For a battery bay with four AA cells side by side: the piece that joins two neighbouring cells in series.

- Cells: 14.3 mm across, about 50.3 long with some spread, 15 mm apart. Their axes lie 7.35 mm above the closed door.
- The bay is 54.6 mm long, with contacts at both ends.
- Each contact slides in from the door's side, behind plastic ribs: 25.1 mm between the ribs, 14.7 mm from door to roof, 0.9 mm deep.
- It presses on a plus and a minus pole at once, and carries up to 0.5 A.
- It must stay in place with the cells out, and keep its spring through years of battery changes.
- Needed: 300,000 a year.

Spring and conductor in one flat piece means stamped strip. Stainless spring steel 301, 0.3 mm thick, keeps its force and does not rust; its higher resistance matters little at 0.5 A. A nickel finish helps the contact.

The plate is 25 × 14.5 mm and fills the slot. A barb on each side stands 0.3 mm out and bites into the ribs, so the contact stays in an empty bay.

Two leaves, 15 mm apart, are cut free from the plate and bent out at R1.2. With cells in, they stand at 13.8° and reach about 2.1 mm from the end wall, half of the bay's 4.3 mm to spare. The model shows them pressed back like this; a contact made to that angle would hardly touch the cells. It must be bent so that its free leaves stand 9° further out, at 22.8°, and reach about 3.3 mm. Each tapers from 5.6 to 2.6 mm, which spreads the bending along its 7.6 mm. The plate is open above each leaf, so the frame flexes too and softens the spring. I expect 2 to 4 N over the spread of cell lengths, still to be tested.

The model, in CadQuery:

```python
"""Bridge contact, its leaves drawn as the cells press them back; free, they stand 9 degrees further out.

x runs across the cells, y from the plate's foot, 0.1 mm above the closed door, toward the roof, and z from the end wall toward the cells.
"""

import math
import cadquery as cq

AA_PITCH = 15
STRIP, CONTACT_HIGH, CONTACT_HALF = 0.3, 14.5, 5
BARB_Y, BARB_LENGTH, BARB_HIGH = 10, 1.5, 0.3
LEAF_ROOT, LEAF_LENGTH, LEAF_WIDTH, LEAF_TIP, LEAF_R, LEAF_GAP = 2.1, 7.6, 5.6, 2.6, 1.2, 0.6
LEAF_ANGLE = 13.8


def polar(r, degrees):
    return r * math.cos(math.radians(degrees)), r * math.sin(math.radians(degrees))


def both_sides(half):
    """A closed outline from its right half."""
    return half + [(-x, y) for x, y in reversed(half) if abs(x) > 1e-6]


def bent_strip(workplane, straight, radius, angle, lip, thick):
    """The section of a strip that runs along +x to the origin with its inner face on y = 0, and there bends toward +y."""
    on = lambda r, a: (r * math.sin(math.radians(a)), radius - r * math.cos(math.radians(a)))
    run, outer = polar(lip, angle), radius + thick
    return (
        workplane.moveTo(-straight, 0)
        .lineTo(-straight, -thick)
        .lineTo(*on(outer, 0))
        .threePointArc(on(outer, angle / 2), on(outer, angle))
        .line(*run)
        .lineTo(*(p + d for p, d in zip(on(radius, angle), run)))
        .lineTo(*on(radius, angle))
        .threePointArc(on(radius, angle / 2), on(radius, 0))
        .close()
    )


def contact_outline(leaves):
    """The flat of a battery contact, anticlockwise, without its leaves: a frame that is open above each of them."""
    half, gap = max(leaves) + CONTACT_HALF, LEAF_WIDTH / 2 + LEAF_GAP
    barb = [(half, BARB_Y), (half + BARB_HIGH, BARB_Y), (half, BARB_Y + BARB_LENGTH)]  # bites into the bay's rib
    points = [(-half, 0), (half, 0), *barb, (half, CONTACT_HIGH)]
    for x in sorted(leaves, reverse=True):
        points += [(x + gap, CONTACT_HIGH), (x + gap, LEAF_ROOT - 0.4), (x - gap, LEAF_ROOT - 0.4), (x - gap, CONTACT_HIGH)]
    return points + [(-half, CONTACT_HIGH), *((-x, y) for x, y in reversed(barb))]


leaves = (-AA_PITCH / 2, AA_PITCH / 2)

knee = LEAF_ROOT + LEAF_R * math.sin(math.radians(LEAF_ANGLE))
end = knee + polar(LEAF_LENGTH, LEAF_ANGLE)[0] + 0.1
taper = (
    cq.Workplane("XY")
    .polyline(both_sides([(LEAF_WIDTH / 2, 0), (LEAF_WIDTH / 2, knee + 0.1), (LEAF_TIP / 2, end)]))
    .close()
    .extrude(5)
)
leaf = (
    bent_strip(cq.Workplane("YZ", origin=(0, LEAF_ROOT, STRIP)), 1, LEAF_R, LEAF_ANGLE, LEAF_LENGTH, STRIP)
    .extrude(LEAF_WIDTH / 2, both=True)
    .intersect(taper)
)
plate = cq.Workplane("XY").polyline(contact_outline(leaves)).close().extrude(STRIP)
for x in leaves:
    plate = plate.union(leaf.translate((x, 0, 0)))

result = plate
```
